The back of the robot's hull needs closing, with a main switch, a fuse and a charging socket the operator can reach. The robot is driven by camera and will back into walls, and none of the three may be struck.

Positions: x across from the middle, y rearward, z up from the ground.

- Side plates: end at y 208, with M4 threads at x ±120.5, z 98 and 120.
- Tray: its underside is at z 86, and it ends just short of y 208.
- Cover: reaches x ±125; its rear lip hangs from z 137 to 127, with its inner face at y 224.5 and its outer at 226.
- Switch: cut-out 28.7 × 22. Fuse holder: M12, standing 12 mm out. Charging socket: M12.
- The board they are wired to lies on the side of negative x.

Dust and grit, no water. One for each robot, 12 a year.

The panel has to close the hull and also shelter what stands on it. Screwed to the ends of the side plates, its outer face lies at y 210, 16 mm inside the tail. The fuse holder reaches y 222, so a flat wall meets the cover's lip first.

I make it a channel of 5052-H32, 2 mm thick, laser cut with two bends. The flanges point rearward and end at y 224.3. The lower one guards the controls from below. The upper one, at z 135, stands behind the cover's lip with 0.2 mm of play and backs it when the robot hits a wall. The panel is 249.6 mm wide, to fit within the cover.

All three openings lie at z 109, midway between the screw heights, at x −88 for the fuse, −55 for the switch and −20 for the socket. That is the board's side, so the leads stay short. The 2 mm sheet also suits a snap-in switch.

CAD program (FreeCAD, mm):

```python
"""Rear panel. A channel whose flanges guard what stands in it; the upper one backs the cover's lip."""

import FreeCAD as App
import Part
from FreeCAD import Vector

SIDES = {"left": 1, "right": -1}
CLEARANCE = {3: 3.4, 4: 4.5, 5: 5.5, 8: 8.5}
PLAY = 0.2  # between cut or bent pieces
HULL_HALF = 125
NOSE_Y = -174
HULL_L = 400
BELLY_Z = 86
TAIL_Y = NOSE_Y + HULL_L
SKIN = 1.5
SHEET = 2
SHEET_R = 2
PLATE_T = 6
PLATE_TOP = 135
RECESS = 16  # the rear panel lies this far inside the tail, so that a wall meets the hull before switch or fuse
PLATE_X = HULL_HALF - SKIN  # outer face
PLATE_REAR = TAIL_Y - RECESS - SHEET
PANEL_SCREWS_Z = (98, 120)
PANEL_Z = 109
SWITCH_X, FUSE_X, CHARGE_X = -55, -88, -20
SWITCH_CUT = (28.7, 22)
FUSE_HOLE = 12.2
CHARGE_HOLE = 12.2


def block(inset, r):
    """Returns the channel's envelope, inset from the flat and the flanges, with its two bends rounded to r."""
    y, low, high = PLATE_REAR + inset, BELLY_Z + inset, PLATE_TOP - inset
    box = Part.makeBox(2 * half, flange_end - y, high - low, Vector(-half, y, low))
    bends = [e for e in box.Edges if abs(e.CenterOfMass.x) < 0.01 and abs(e.CenterOfMass.y - y) < 0.01]
    return box.makeFillet(r, bends)


def hole(x, z, d):
    """Returns a cutter for a round hole through the flat."""
    return Part.makeCylinder(d / 2, SHEET, Vector(x, PLATE_REAR, z), Vector(0, 1, 0))


bend = SHEET + SHEET_R
half = HULL_HALF - PLAY
flange_end = TAIL_Y - SKIN - PLAY
rear = block(0, bend).cut(block(SHEET, SHEET_R))

cuts = [hole(s * (PLATE_X - PLATE_T / 2), z, CLEARANCE[4]) for s in SIDES.values() for z in PANEL_SCREWS_Z]
for x, d in ((FUSE_X, FUSE_HOLE), (CHARGE_X, CHARGE_HOLE)):
    cuts.append(hole(x, PANEL_Z, d))
width, height = SWITCH_CUT
cuts.append(Part.makeBox(width, SHEET, height, Vector(SWITCH_X - width / 2, PLATE_REAR, PANEL_Z - height / 2)))
for c in cuts:
    rear = rear.cut(c)

result = rear.removeSplitter()
Part.show(result)
```
